- Lifts one corner of a 60 g toy quadcopter, turning anticlockwise seen from above.
- Lift 0.147 N at 7,700 rpm with 1.3 mN·m; full power on a charged cell is 11,000 rpm and 2.65 mN·m.
- Datum: upper end of the rotor shaft, z 0, up positive.
- Shaft: Ø1.46 with a 0.3 mm chamfer. Its knurls, ground flush, run from z -0.4 to -3.8.
- A gear is pressed on the shaft's lower end, at z -24. It must stay put when the propeller is pulled off.
- Upper bearing's top face: z -8.3.
- Motor housing beside the shaft: from 4.7 to 13.9 mm off the axis, top at z -3.1.
- Guard rim: inner radius 45. The next rotor's axis is 90 mm away.
- Users push it on and pull it off by hand, with 60 N at most. It strikes furniture and fingers.
- 200,000 a year.

Slow, wide blades give lift for little power, so I use the room: 84 mm across, which leaves 3 mm to the guard and 6 mm to an equal rotor beside it.

The blade is widest 12 mm from the axis, about 12.7 mm of chord at 27°, and tapers to 17° near the tip. It is about 0.9 mm thick in the middle and 0.65 mm at the edges. Polypropylene bends in a strike where a stiffer plastic would snap. The lowest trailing edge passes about 2 mm above the motor housing.

Grip alone holds it. The bore is 1.39 mm over the top 3 mm of shaft, so 0.07 mm tight, and seats on the shaft's end. Below that a 1.5 mm guide keeps it straight. At full power the torque asks for 2.65 / 0.73 = 3.6 N of friction. The hub is a 4.4 mm tube that ends 0.5 mm above the bearing. Since the fit matters, the bore is gauged: 1.36 to 1.425 mm, so 0.10 to 0.035 mm tight.

Pulling it off misses the brief at the tight end. New polypropylene stretched so far has about 0.7 GPa; with friction of 0.25, and 1.65 for the hub's wall, it slides at π × 3 × 0.25 × 700 × 0.10 / 1.65 = 100 N. The hand gives 60 N. The gear, 3.8 mm of settled acetal (1.3 GPa, friction 0.2) and 0.035 mm tight at its loosest, lets go at π × 3.8 × 0.2 × 1300 × 0.035 / 1.8 = 60 N. So the grip must shrink from 3 to 1.5 mm of shaft, with the guide run up to it; then 50 N slides the propeller. At its loosest, and crept to 0.3 GPa, it still holds π × 1.5 × 0.2 × 300 × 0.035 / 1.65 = 6 N against the 3.6 N.

The part in build123d (millimetres):

```python
"""Anticlockwise propeller. Here z 0 lies 38.5 mm below the upper end of the rotor shaft."""

import math
from build123d import *

WALL = 1.0
GEAR_Z = 14.5
BUSH_BORE = 1.5
BUSH_PROUD = 0.2
SHAFT_PLAY, SHAFT_LENGTH, SHAFT_CHAMFER = 0.04, 24, 0.3
SHAFT_D = BUSH_BORE - SHAFT_PLAY
PROPELLER_PRESS, PROPELLER_GRIP = 0.07, 3  # meant to go on and off by hand, and to slide before the gear does; 3 mm of grip is too long for that
TOWER_TOP = 30
BLADE = [
    (0, 1.7, -1.7, 43.0, 0, 1.3),
    (3, 2.0, -2.4, 43.3, 10, 1.2),
    (7, 2.5, -5.6, 43.5, 24, 1.1),
    (12, 2.7, -8.6, 43.5, 27, 1.0),
    (16, 2.7, -8.1, 43.5, 26, 1.0),
    (28, 2.5, -5.3, 43.6, 22, 0.95),
    (40, 2.2, -2.5, 43.7, 17, 0.9),
    (42, 1.4, -1.2, 43.5, 16, 0.9),
]
BLADE_EDGE, BLADE_CAMBER = 0.7, 0.04
HUB_D, HUB_TOP, HUB_CORE_D = 4.4, 44, 2.2
HUB_Z = TOWER_TOP + BUSH_PROUD + 0.5  # the hub seats on the shaft's end, clear of the upper bush


def tan(degrees):
    return math.tan(math.radians(degrees))


def even(rows, count):
    """Rows at even steps, on curves that pass through the given ones and never overshoot them."""
    steps = [math.hypot(b[0] - a[0], max(abs(v - u) for u, v in zip(a[1:4], b[1:4]))) for a, b in zip(rows, rows[1:])]
    rates = [[(v - u) / h for u, v in zip(a, b)] for a, b, h in zip(rows, rows[1:], steps)]
    slopes = [rates[0], *([2 * p * q / (p + q) if p * q > 0 else 0 for p, q in zip(a, b)] for a, b in zip(rates, rates[1:])), rates[-1]]
    out = []
    for i in range(count):
        s, k = i * sum(steps) / (count - 1), 0
        while k < len(steps) - 1 and s > steps[k]:
            s, k = s - steps[k], k + 1
        t, h = s / steps[k], steps[k]
        out.append([(1 + 2 * t) * (1 - t) ** 2 * a + t * (1 - t) ** 2 * h * p + t * t * (3 - 2 * t) * b + t * t * (t - 1) * h * q for a, b, p, q in zip(rows[k], rows[k + 1], slopes[k], slopes[k + 1])])
    return out


def post(diameter, start, end, draft=0.75):
    """A round boss on z that has the diameter at its free end, start, and grows by the draft toward its root, end."""
    with BuildPart() as boss:
        with BuildSketch(Plane.XZ):
            Polygon((0, start), (diameter / 2, start), (diameter / 2 + abs(end - start) * tan(draft), end), (0, end))
        revolve()
    return boss.part


def blade_line(row):
    """Trailing edge, middle and leading edge of a blade section's mean line (y, z)."""
    _, lead, trail, z, angle, _ = row
    low = z - (lead - trail) * tan(angle)
    return (trail, low), ((lead + trail) / 2, (z + low) / 2 + BLADE_CAMBER * (lead - trail)), (lead, z)


BLADE_ROWS = even(BLADE, 24)

with BuildPart() as blade:
    for row in BLADE_ROWS:
        line, halves = blade_line(row), (BLADE_EDGE / 2, row[5] / 2, BLADE_EDGE / 2)
        with BuildSketch(Plane.YZ.offset(row[0])):
            with BuildLine():
                back, face = [ThreePointArc(*[(y, z + way * t) for (y, z), t in zip(line, halves)]) for way in (1, -1)]
                Line(back @ 0, face @ 0)
                Line(back @ 1, face @ 1)
            make_face()
    loft()
    split(bisect_by=Plane.YZ.offset(0.5))
with BuildPart() as propeller:
    with BuildSketch(Plane.XZ):
        Polygon((0, HUB_Z), (HUB_D / 2 - 0.12, HUB_Z), (HUB_D / 2, HUB_TOP - 2.8), (HUB_D / 2, HUB_TOP), (0, HUB_TOP))
    revolve()
    with PolarLocations(0, 2):
        add(blade.part)
    # The bore guides the shaft, grips only its knurled end, and seats on it
    guide, bore, shaft_top = BUSH_BORE / 2, (SHAFT_D - PROPELLER_PRESS) / 2, GEAR_Z + SHAFT_LENGTH
    grip = shaft_top - SHAFT_CHAMFER - PROPELLER_GRIP
    with BuildSketch(Plane.XZ):
        Polygon((0, HUB_Z), (guide + 0.3, HUB_Z), (guide, HUB_Z + 0.5), (guide, grip - 0.3), (bore, grip), (bore, shaft_top), (0, shaft_top))
    revolve(mode=Mode.SUBTRACT)
    add(post(HUB_CORE_D - 0.2, shaft_top + WALL, HUB_TOP + 1, 1), mode=Mode.SUBTRACT)

result = propeller.part
```
